We want a robot's power electronics wired on the bench and dropped in as one unit. Design what they sit on. They shed heat through their feet into the aluminium roof below; the bay is closed and dry.

Datum: the roof's centre, x across, y rearward. The roof is 274 wide and has M5 studs at (±120, −236) and (±120, 285), 13 mm proud. Cable glands start at y 369.

M4 fixing points of the units, 2.7 kg in all:

- controllers: (−110, ±84), (−60, ±84), (60, ±84), (110, ±84)
- contactor: (−129, 240), (−31, 240)
- fuses: (−129, 325), (−21, 325), (41, 325), (119, 325)
- busbar: (0, 121), (0, 289)
- converters: (35.5, −180), (128.5, −180), (35.5, 175), (128.5, 175)
- diode module: (−100, 113), (−100, 181)

Twenty a year, and the layout may change between batches.

Heat and bench assembly decide this part. A flat 3 mm sheet of 5052-H32 touches the roof over its whole area. I leave it bare, since a second powder coat, on top of the roof's, would hinder the heat.

It measures 270 × 608 mm, from y −250 to y 358. That takes in every fixing point and stops 11 mm short of the glands. The corners have a 12 mm radius.

The 22 holes for the units are 4 mm and take press-in M4 studs. Their heads sit flush underneath, so the plate still lies flat, and each unit is changed from above by undoing its nuts. Four 5.5 mm holes drop over the roof's M5 studs.

Laser cutting suits a layout that may move: a new batch needs only a new file. The outermost studs stand 6 mm from the plate's edge, so they must be pressed with care to keep the edge from bulging.

The part in FreeCAD (millimetres):

```python
"""Equipment plate."""

import FreeCAD as App
import Part
from FreeCAD import Vector

SHEET = 3
CLEAR = {3: 3.4, 4: 4.5, 5: 5.5, 6: 6.6, 8: 9, 10: 11, 12: 12.5, 16: 16.5}
TUNNEL_W = 270
GEAR_PLATE, GEAR_PLATE_Y = (TUNNEL_W, 608), 54
GEAR_PLATE_STUDS = [(s * 120, y) for s in (-1, 1) for y in (-236, 285)]
UNIT_EAR = 9
UNITS = {  # case, and where each copy stands: x, y, turn
    "Motor controller": ((150, 100, 36), [(-85, 0, -90), (85, 0, 90)]),
    "Contactor": ((80, 70, 44), [(-80, 240, 0)]),
    "Fuse block": ((60, 60, 30), [(80, 325, 0)]),
    "Main fuse": ((90, 60, 24), [(-75, 325, 0)]),
    "Minus bar": ((150, 30, 36), [(0, 205, 90)]),
    "Converter": ((75, 80, 28), [(82, -180, 0), (82, 175, 0)]),
    "Charge diode": ((50, 60, 22), [(-100, 147, 90)]),
}


def rounds(d, z0, z1, points):
    """Round bosses between two heights."""
    return [Part.makeCylinder(d / 2, z1 - z0, Vector(x, y, z0)) for x, y in points]


def both_sides(points):
    return [(s * x, y) for s in (-1, 1) for x, y in points]


def unit_ears(size):
    """Where a bought unit is held: two holes, or four on a large one."""
    return both_sides([(size[0] / 2 + UNIT_EAR, y) for y in ((-size[1] / 4, size[1] / 4) if size[1] >= 100 else (0,))])


def unit_studs(units):
    studs = []
    for size, places in units.values():
        for x, y, turn in places:
            rotation = App.Rotation(Vector(0, 0, 1), turn)
            for ear in unit_ears(size):
                stud = rotation.multVec(Vector(*ear, 0)) + Vector(x, y, 0)
                studs.append((stud.x, stud.y))
    return studs


def make_equipment_plate():
    w, h = GEAR_PLATE
    plate = Part.makeBox(w, h, SHEET, Vector(-w / 2, GEAR_PLATE_Y - h / 2, 0))
    corners = [e for e in plate.Edges if e.BoundBox.ZLength > SHEET / 2]
    plate = plate.makeFillet(12, corners)
    holes = rounds(4, 0, SHEET, unit_studs(UNITS))
    holes += rounds(CLEAR[5], 0, SHEET, GEAR_PLATE_STUDS)
    return plate.cut(holes)


result = make_equipment_plate()
Part.show(result)
```
